A cleaning robot's 8.2 kg battery stands in its nose and must stay down when the robot is dropped off a kerb or van floor, taken as 5 g upward. The same part carries the lidar. Heights are from the chassis plate's top, lengths forward from the battery's rear face, widths from the centre line. The battery is 220 mm wide and 120 long; two rubber pads on it, each 60 × 30 mm, have their tops at 72 and their middles at 70 to each side, 20 forward. The chassis has holes for M4 screws at 138 to each side, 9 and 31 forward, and reaches out to 178. The 190 g lidar has two M3 screws at 42 to each side, 77 forward; its foot must sit between 72 and 77 high to see through its slot. A cover lies at 83. We need 3,000 a year.

One folded strip can do both jobs, so I bridge the battery with 3 mm S235, laser-cut, bent four times and powder-coated. No tool is needed.

At 5 g the battery lifts with 8.2 × 9.81 × 5 = 402 N, half on each side. The pads lie 42 mm inside the legs, so even if the legs give no restraint the bending moment is 201 × 42 = 8.4 N m. The band is 40 mm wide there, which gives 141 MPa. The battery's middle lies 60 forward, 40 ahead of the band's, so its front tips up against the strap's tongue and twists the band too: 201 × 40 = 8.0 N m on each side, or 3 × 8040 / (40 × 3²) = 67 MPa of shear. Together that makes √(141² + 3 × 67²) = 183 MPa, below the steel's 235.

The legs pass the battery with 0.5 mm to spare and turn outward into feet 40 mm wide, each with two 4.5 mm holes. In front, the top narrows into a tongue that ends 91 mm forward. It carries the lidar's foot at 75 mm, in two tapped M3 holes. The outline's four corners there are rounded by 10 mm.

The part in CadQuery (millimetres):

```python
"""Battery strap. Holds the battery down and carries the lidar.

Forward is -y. The chassis plate's top is at z = 159, the battery's rear face at y = -83.
"""

import cadquery as cq

SIDES = (-1, 1)
SHEET = 4  # the chassis plate; the strap itself is 3 thick and bent to a radius of 3
CLEAR = {3: 3.4, 4: 4.5, 5: 5.5, 6: 6.6}  # clearance holes; a tapped hole has its thread's size

CHASSIS_Z = 155  # underside of the chassis plate
CHASSIS_TOP = CHASSIS_Z + SHEET
LIDAR_Y = -160
STRAP_SCREWS = [(s * 138, y) for s in SIDES for y in (-114, -92)]
BATTERY_W = 220
BATTERY_TOP = 231
STRAP_T, LIDAR_EARS = 3, [(-42, LIDAR_Y), (42, LIDAR_Y)]

t, x, (y0, y1), foot = STRAP_T, BATTERY_W / 2 + 0.5, (-123, -83), CHASSIS_TOP + STRAP_T
foot_end = x + t + 35

# The bent strip: over the battery, down its side and out along the chassis plate
strap = (
    cq.Workplane("XZ", origin=(0, y1, 0))
    .moveTo(0, BATTERY_TOP + t)
    .lineTo(x - t, BATTERY_TOP + t)
    .tangentArcPoint((2 * t, -2 * t))
    .lineTo(x + t, foot + t)
    .tangentArcPoint((t, -t))
    .lineTo(foot_end, foot)
    .lineTo(foot_end, CHASSIS_TOP)
    .lineTo(x + 2 * t, CHASSIS_TOP)
    .tangentArcPoint((-2 * t, 2 * t))
    .lineTo(x, BATTERY_TOP - t)
    .tangentArcPoint((-t, t))
    .lineTo(0, BATTERY_TOP)
    .close()
    .extrude(y1 - y0)
    .mirror("YZ", union=True)
)
strap = strap.edges("|Z and (<X or >X)").fillet(t + 1)

# The lidar's tongue
tongue = (
    cq.Workplane("XY", origin=(0, 0, BATTERY_TOP))
    .polyline([(70, y0), (52, LIDAR_Y - 14), (-52, LIDAR_Y - 14), (-70, y0)])
    .close()
    .extrude(t)
)
strap = (
    strap.union(tongue)
    .edges("|Z")
    .edges(cq.selectors.BoxSelector((-71, LIDAR_Y - 15, BATTERY_TOP), (71, y0 + 1, BATTERY_TOP + t)))
    .fillet(10)
)

# Screw holes
strap = strap.cut(
    cq.Workplane("XY", origin=(0, 0, foot - 5)).pushPoints(STRAP_SCREWS).circle(CLEAR[4] / 2).extrude(10)
)
strap = strap.cut(
    cq.Workplane("XY", origin=(0, 0, BATTERY_TOP - 5)).pushPoints(LIDAR_EARS).circle(3 / 2).extrude(10)
)

result = strap
```
